- Two of these, side by side at one height, carry a 118 mm long motor behind a bracket. 400 a year.
- Motor face: 10-32 threads, 10 mm deep, 58.4 mm apart.
- Bracket: its face lies 28.8 mm in front of the motor's. From its far side a 10-32 screw reaches 8.6 mm past that face, through a slot 5.4 mm wide.
- A plastic belt guard, 2 mm thick with a 7.8 mm hole, lies on the motor's face and must be held there without carrying the motor's load.
- Nearer the bracket, the guard leaves an 11.5 mm round opening.
- The motor must bear 100 N downward, taken at its middle.
- Earth current passes from the motor's frame to the bracket through this part.

The plastic must not sit in the clamped joint, or the motor would loosen as it creeps. A 7.5 mm spigot, 2.2 mm long, therefore passes through the guard and bears on the motor itself, while the shoulder behind it holds the guard. Were the spigot only as long as the guard is thick, a guard moulded 0.1 mm too thick would be clamped and keep the spigot off the motor. With 0.2 mm more, a guard within 0.1 mm of its size has 0.1 to 0.3 mm of play.

The body is 3/8 in hexagon, 26.6 mm long: a wrench grips it, and it passes the 11.5 mm opening. An 8 mm stud enters the motor. The other end is tapped 12 mm deep for the bracket's screw.

At the bracket, 100 N x 88 mm shared by two gives 4.4 N m each, about 52 MPa in the drilled hexagon. At the motor it is 2.95 N m. Tipping over the spigot's edge, 3.75 mm out, this pulls the stud with about 790 N, or 70 MPa in its 3.8 mm neck. The stud must be tightened beyond that. At the bracket the hexagon tips over its flat, 4.76 mm out, and pulls the screw with about 920 N; the screw must be tightened beyond this.

Free-cutting steel suits the turning. Zinc plating keeps the contact faces conducting.

The part in CadQuery (millimetres):

```python
"""Standoff."""

import math

import cadquery as cq

INCH = 25.4
THREAD = {"10-32": (4.83, 0.794, 4.05)}
TAP_LEAD = 3  # pitches of drilled hole under a blind thread
CASE_L = 3 * INCH
MOTOR_FACE = 105
STANDOFF_AF = 3 / 8 * INCH
STANDOFF_SPIGOT = 7.5
STANDOFF_STUD = 8
STANDOFF_TAP = 12
WALL = 2
GUARD_PLAY = 0.2  # the spigot is this much longer than the guard is thick, so that the guard is never clamped
STANDOFF_L = MOTOR_FACE - WALL - GUARD_PLAY - CASE_L


def tap(body, size, depth):
    """A blind tapped hole up from the XY plane, drilled on under its thread."""
    d, pitch, drill = THREAD[size]
    return (
        body.copyWorkplane(cq.Workplane("XY"))
        .circle(d / 2)
        .cutBlind(depth)
        .copyWorkplane(cq.Workplane("XY"))
        .circle(drill / 2)
        .cutBlind(depth + TAP_LEAD * pitch)
    )


def turned(points):
    """A turned piece, from the (diameter, z) points of its half section."""
    return (
        cq.Workplane("XZ")
        .polyline([(d / 2, z) for d, z in points])
        .close()
        .revolve(360, (0, 0, 0), (0, 1, 0))
    )


STUD_ROOT = STANDOFF_L + WALL + GUARD_PLAY  # the spigot passes through the guard and bears on the motor
STUD_END = STUD_ROOT + STANDOFF_STUD
STUD = [(0, STANDOFF_L), (STANDOFF_SPIGOT, STANDOFF_L), (STANDOFF_SPIGOT, STUD_ROOT), (3.8, STUD_ROOT), (3.8, STUD_ROOT + 1.5),
        (THREAD["10-32"][0], STUD_ROOT + 1.5), (THREAD["10-32"][0], STUD_END - 0.5), (3.8, STUD_END), (0, STUD_END)]

standoff = (
    cq.Workplane("XY")
    .polygon(6, STANDOFF_AF / math.cos(math.pi / 6))
    .extrude(STANDOFF_L)
    .union(turned(STUD))
)
standoff = tap(standoff, "10-32", STANDOFF_TAP)

result = standoff
```
